Each of a drone's two booms has a rear fairing in two halves. Design the right half; the same piece goes on both booms, so we need 240 a year.

All x are from the wing's leading edge, negative aft; z is from the ground. The fairing runs from x -350, where the front one ends, to a point at x -1552. Inside lies a 36 mm carbon tube at z 380, which carries all thrust and tail loads and ends at x -1345. A motor mount with an 84 mm rim stands at x -854, z 414, with two M4 screws to this half, heads 7.6 wide, which must clamp only metal. A 20 mm grommet for its leads is on the crown at x -786.

A cover closes the keel from x -702 to -514, up to z 350. The wing's rear lies on top as far as x -380, at about z 435. The tail fin's foot leaves the crown behind x -1256, above z 391. Near the front, 2.9 mm screws hold the flank to blocks inside, at x -372 (z 402 and 368) and x -465 (z 380). Outdoors, 750 Pa.

Since the tube carries the loads, I keep the fairing to a 1.15 mm ABS shell. It is vacuum-formed in a hollow tool, trimmed and painted. At 1.2 m long, an injection mould would cost far too much for 240 pieces a year.

The boom is symmetrical about its upright middle plane, so one right half serves both sides of the aircraft. Its depth tapers from 25 mm ahead of the motor to a thin tail. At the front end the crown is cut to clear the wing by 0.3 mm.

Behind x -1256 the crown is cut down to z 391, with a 10 mm radius in the corner. The shell then ends where the fin's foot rises, and the foot can be one unbroken piece. The keel runs on beneath it to the tip.

The motor's bowl is formed with a dome over it, which is trimmed off at the rim. Its two screw holes are 8.2 mm wide, so the heads go through. The three front screws do hold the shell and get 3.2 mm holes. A 4 mm drain lies under the motor.

The model, in CadQuery:

```python
"""Tail boom half right."""

import math
import cadquery as cq

BOOM_WALL = 1.15
BUTT = 0.19 / 2  # a formed shell stops so far short of each glued seam
SEAT_GAP = 0.3  # between the wing and the shells that it lies in
CLEAR = {2.2: 2.5, 2.9: 3.2, 3: 3.4, 4: 4.5, 5: 5.5, 6: 6.6}  # clearance holes
WING_BELLY = ((0.3, -3.5), (1, -0.38))  # its straight run, in parts and percents of the chord
WING_Z = 438
CHORD = 380
HULL_DRAFT = 1.5  # crown and keel fall away from the seam of the two halves
BOOM_KEEL, BOOM_MID = 343, 378  # both run straight from the fin to the front motor
BOOM = ((-1552, 2.5, 383, 398, 390, 2, 2), (-1544, 5, 374, 399, 387, 2.2, 2.2), (-1515, 10, 363, 399, 384, 2.4, 2.4),
        (-1450, 16.5, 353, 399, 381, 2.6, 2.6), (-1350, 21.5, 345, 399, 379, 2.8, 2.8),
        *((x, half, BOOM_KEEL, crown, BOOM_MID, full, 2.8) for x, half, crown, full in (
            (-1235, 22.5, 402, 2.8), (-850, 24.5, 408, 2.8), (-720, 25, 411, 2.8), (-600, 25, 413, 2.8), (-500, 25, 418, 3.2), (-430, 25, 426, 4.5),
            (-380, 25, 438, 7), (-320, 25, 446, 9), (-180, 25, 448, 10), (-80, 25, 473, 12), (-45, 25, 474, 12), (-20, 25, 466, 11), (0, 25, 453, 8),
            (22, 25, 437, 5), (55, 25, 423, 3.5), (110, 25, 415, 2.9), (180, 25, 412, 2.8), (540, 25, 410, 2.8), (615, 25, 410, 2.8))),
        (634, 24.5, 344, 409, 378, 2.7, 2.7), (648, 20.5, 350, 403, 377, 2.5, 2.4), (657, 12, 361, 392, 376, 2.2, 2.1), (660, 3, 372, 380, 376, 2, 2))
BOOM_JOINT_X = -350
FOOT_SEAT = (391, 10, -1256)
BOOM_TUBE = (380, 36, 32)
JOINT_SCREWS = ((-372, 402), (-372, 368), (-465, 380))
ROTOR_X = -854
PAD_Z, PAD_R = 414, 42
PAD_BOWL = ((-62, 0), (-59, 10), (-53, 18), (-44, 26), (-34, 33), (-25, 38), (-17, 41), (-10, PAD_R), (2, PAD_R), (6, 40), (9, 33), (10, 22), (11, 0))
PAD_BLEND = ((-90, 6), (-50, 12), (-20, 22), (5, 28), (22, 18), (38, 6), (90, 6))  # width of the blend, by the angle from the boom's axis to the pad
PAD_ZONE = 60  # it has run out so far from the motor
PAD_SCREW_Z, PAD_SCREWS, PAD_SCREW_WAY = -7, (45, 135), 8.2  # the heads pass through the shell
DRAIN = (11, 4)
GROMMET_FROM = 68
GROMMET = (26, 20, 15)
ESC = (100, 32, 10)
ESC_FROM = 240
ESC_WINDOW = (38, 50, 350)


def tan(degrees):
    return math.tan(math.radians(degrees))


def blend(knots, values, s):
    """The value at s on a smooth curve through the given ones that never overshoots them."""
    last = len(knots) - 1
    k = min(max(sum(knot <= s for knot in knots) - 1, 0), last - 1)

    def rate(i):
        return (values[i + 1] - values[i]) / (knots[i + 1] - knots[i])

    def slope(i):
        if i in (0, last):
            return rate(min(i, last - 1))
        a, b = knots[i] - knots[i - 1], knots[i + 1] - knots[i]
        return 3 * (a + b) / ((a + 2 * b) / rate(i - 1) + (2 * a + b) / rate(i)) if rate(i - 1) * rate(i) > 0 else 0

    h = knots[k + 1] - knots[k]
    t = (s - knots[k]) / h
    return ((1 + 2 * t) * (1 - t) ** 2 * values[k] + t * (1 - t) ** 2 * h * slope(k)
            + t * t * (3 - 2 * t) * values[k + 1] + t * t * (t - 1) * h * slope(k + 1))


def solve(rising, low, high):
    """Where a rising function passes zero."""
    for _ in range(40):
        middle = (low + high) / 2
        low, high = (middle, high) if rising(middle) < 0 else (low, middle)
    return low


def drill(at, outward, diameter, depth):
    """The tool for a hole that enters at its place and runs down against the outward direction."""
    return cq.Solid.makeCylinder(diameter / 2, depth + 3, at - outward * depth, outward)


def wing_seat():
    """What the wing takes out of the shell: all above the straight run of its belly."""
    (u0, z0), (u1, z1) = WING_BELLY
    rate = (z1 - z0) / (u1 - u0) / 100
    front, back = ((-u * CHORD, WING_Z + (z0 / 100 + rate * (u - u0)) * CHORD - SEAT_GAP * math.hypot(1, rate)) for u in (u0, 1.3))
    return cq.Workplane("XZ").polyline([front, back, (back[0], WING_Z + 80), (front[0], WING_Z + 80)]).close().extrude(60, both=True)


HULL_KNOTS = [0]
for a, b in zip(BOOM, BOOM[1:]):
    HULL_KNOTS.append(HULL_KNOTS[-1] + math.hypot(b[0] - a[0], 3 * max(abs(v - u) for u, v in zip(a[1:4], b[1:4]))))


def hull_row(s):
    return tuple(blend(HULL_KNOTS, column, s) for column in zip(*BOOM))


def hull_station(x):
    return solve(lambda s: hull_row(s)[0] - x, 0, HULL_KNOTS[-1])


def bowl_outline():
    """The pad's bowl as seen from the boom's axis: angles from the level, and distances."""
    heights, radii = zip(*PAD_BOWL)
    levels = [heights[0] + (heights[-1] - heights[0]) * (1 - math.cos(math.pi * k / 80)) / 2 for k in range(81)]
    outline = [(blend(heights, radii, z), PAD_Z + z - BOOM_TUBE[0]) for z in levels]
    return [math.degrees(math.atan2(z, r)) for r, z in outline], [math.hypot(r, z) for r, z in outline]


BOWL = bowl_outline()


def swollen(p, pad):
    """A point of the plain boom, moved out onto the bowl at x = pad or onto the blend between the two."""
    middle = cq.Vector(pad, 0, BOOM_TUBE[0])
    ray = p - middle
    angle = math.degrees(math.atan2(ray.z, math.hypot(ray.x, ray.y)))
    bowl, width = blend(*BOWL, angle), blend(*zip(*PAD_BLEND), angle)
    return middle + ray.normalized() * (max(bowl, ray.Length) + width / 6 * max(1 - abs(bowl - ray.Length) / width, 0) ** 3)


def hull_point(s, t, pad=None):
    """The left side of a hull: s along it, t from -1 at the keel over 0 at the widest line to 1 at the crown."""
    x, half, keel, crown, mid, above, below = hull_row(s)
    v, n = 2 * abs(t) - 1, above if t > 0 else below
    angle = math.pi / 4 * (1 + 0.6 * v + 0.4 * v**3)
    c, h = math.cos(angle), math.sin(angle)
    r = (abs(c) ** n + h**n) ** (-1 / n)
    y, height = half * r * c, (crown if t > 0 else keel) - mid
    p = cq.Vector(x, y, mid + (height - math.copysign(tan(HULL_DRAFT), height) * y) * r * h)
    return swollen(p, pad) if pad and abs(x - pad) < PAD_ZONE else p


def hull_normal(s, t, pad=None):
    around = hull_point(s, t + 1e-4, pad) - hull_point(s, t - 1e-4, pad)
    return around.cross(hull_point(s + 0.1, t, pad) - hull_point(s - 0.1, t, pad)).normalized()


def hull_side(s, inset=0, pad=None):
    """Points from keel to crown, inset under the surface."""
    levels = [-1 + 2 * k / 32 for k in range(33)]
    return [hull_point(s, t, pad) - hull_normal(s, t, pad) * inset for t in levels]


def padded_hull(x0, x1, pad, inset, edge):
    """What lies left of y = edge of a hull that swells into a motor pad; its sections close up toward the pad and the tips."""
    s0, s1 = hull_station(x0), hull_station(x1)
    run, sections = [s0], []
    while run[-1] < s1:
        x, ahead = (hull_row(run[-1] + ds)[0] for ds in (0, 0.1))
        tip = min(run[-1], abs(HULL_KNOTS[-1] - run[-1]))
        run.append(run[-1] + min(max(3 + (abs(x - pad) - PAD_ZONE) / 5, 3) * math.sqrt(0.1 / (ahead - x)), 3 + tip / 8, 18))
    for s in run:
        side = hull_side(s0 + (s - s0) * (s1 - s0) / (run[-1] - s0), inset, pad)
        if s in (run[0], run[-1]):
            lean = (side[-1].x - side[0].x) / (side[-1].z - side[0].z)
            side = [cq.Vector(side[0].x + lean * (p.z - side[0].z), p.y, p.z) for p in side]
        points = [cq.Vector(side[0].x, edge, side[0].z), *side[1:-1], cq.Vector(side[-1].x, edge, side[-1].z)]
        # The sections of a loft share their knots.
        sections.append(cq.Wire.assembleEdges([cq.Edge.makeSpline(points, parameters=list(range(len(points))))]))
    # from the open end to the tip
    skin = cq.Solid.makeLoft(sections[::-1])
    flank = next(face for face in skin.Faces() if face.geomType() == "BSPLINE")
    *ends, keel, crown = sorted(flank.Edges(), key=lambda e: e.Length())
    chords = [cq.Edge.makeLine(end.startPoint(), end.endPoint()) for end in ends]
    loops = [[keel, *chords, crown], *([end, chord] for end, chord in zip(ends, chords))]
    faces = [cq.Face.makeFromWires(cq.Wire.assembleEdges(loop)) for loop in loops]
    return cq.Solid.makeSolid(cq.Shell.makeShell([flank, *faces])).fix()


def on_hull(x, z=None, y=None, crown=False):
    """A place on the left side, found by its height, or by its y on the belly or crown, and the direction outward."""
    s = hull_station(x)
    if z is not None:
        t = solve(lambda t: hull_point(s, t).z - z, -1, 1)
    else:
        t = solve(lambda t: hull_point(s, t).y - y, -1, 0) if not crown else solve(lambda t: y - hull_point(s, t).y, 0, 1)
    normal = hull_normal(s, t)
    return hull_point(s, t), cq.Vector(normal.x, normal.y * (y != 0), normal.z).normalized()


def foot_seat():
    """What the fin's foot takes out of the boom's crown; its edge lies where the fin rises from the boom."""
    level, corner, nose = FOOT_SEAT
    return (cq.Workplane("XZ", origin=(nose - 200, 0, level + 100))
            .rect(400, 200).extrude(60, both=True)
            .edges("|Y").fillet(corner))


def controller_window():
    """The opening in the keel, which its cover fills; the plugs of motor and feed lie in it"""
    esc_x = ROTOR_X + ESC_FROM
    x0, x1 = esc_x - ESC[0] / 2 - ESC_WINDOW[0], esc_x + ESC[0] / 2 + ESC_WINDOW[1]
    return (cq.Workplane("XZ", origin=((x0 + x1) / 2, 0, ESC_WINDOW[2] - 15))
            .rect(x1 - x0, 30).extrude(60, both=True)
            .edges("|Y").fillet(4.5))


def pad_opening():
    """The dome that is trimmed off a pad."""
    height = PAD_BOWL[-1][0] + 3
    return (cq.Workplane("XZ", origin=(ROTOR_X, 0, PAD_Z + height / 2))
            .rect(2 * PAD_R + 14, height).extrude(60, both=True))


def boom_holes():
    """Holes in the left half of the tail shell."""
    holes = []
    for angle in PAD_SCREWS:
        outward = cq.Vector(math.cos(math.radians(angle)), math.sin(math.radians(angle)), 0)
        holes.append(drill(cq.Vector(ROTOR_X, 0, PAD_Z + PAD_SCREW_Z) + outward * PAD_R, outward, PAD_SCREW_WAY, 3))
    holes.append(drill(*on_hull(ROTOR_X + GROMMET_FROM, y=0, crown=True), GROMMET[1], 4))
    holes.append(drill(*on_hull(ROTOR_X, y=DRAIN[0]), DRAIN[1], 3))
    return holes + [drill(*on_hull(x, z=z), CLEAR[2.9], 3) for x, z in JOINT_SCREWS]


def boom_body(inset=0):
    """The outside of the shell's left half with its motor pad, or the room in it, running on past its open end."""
    return cq.Workplane(obj=padded_hull(BOOM[0][0] + inset, BOOM_JOINT_X + 15, ROTOR_X, inset, BUTT))


def boom_shell():
    x0, x1 = BOOM[0][0] - 1 + BUTT, BOOM_JOINT_X - BUTT
    span = cq.Workplane("YZ", origin=(x0, 0, 0)).rect(2000, 2000).extrude(x1 - x0)
    shell = boom_body().intersect(span).cut(boom_body(BOOM_WALL))
    for tool in (pad_opening(), wing_seat(), controller_window(), foot_seat(), *boom_holes()):
        shell = shell.cut(tool)
    return shell


result = boom_shell().mirror("XZ")
```
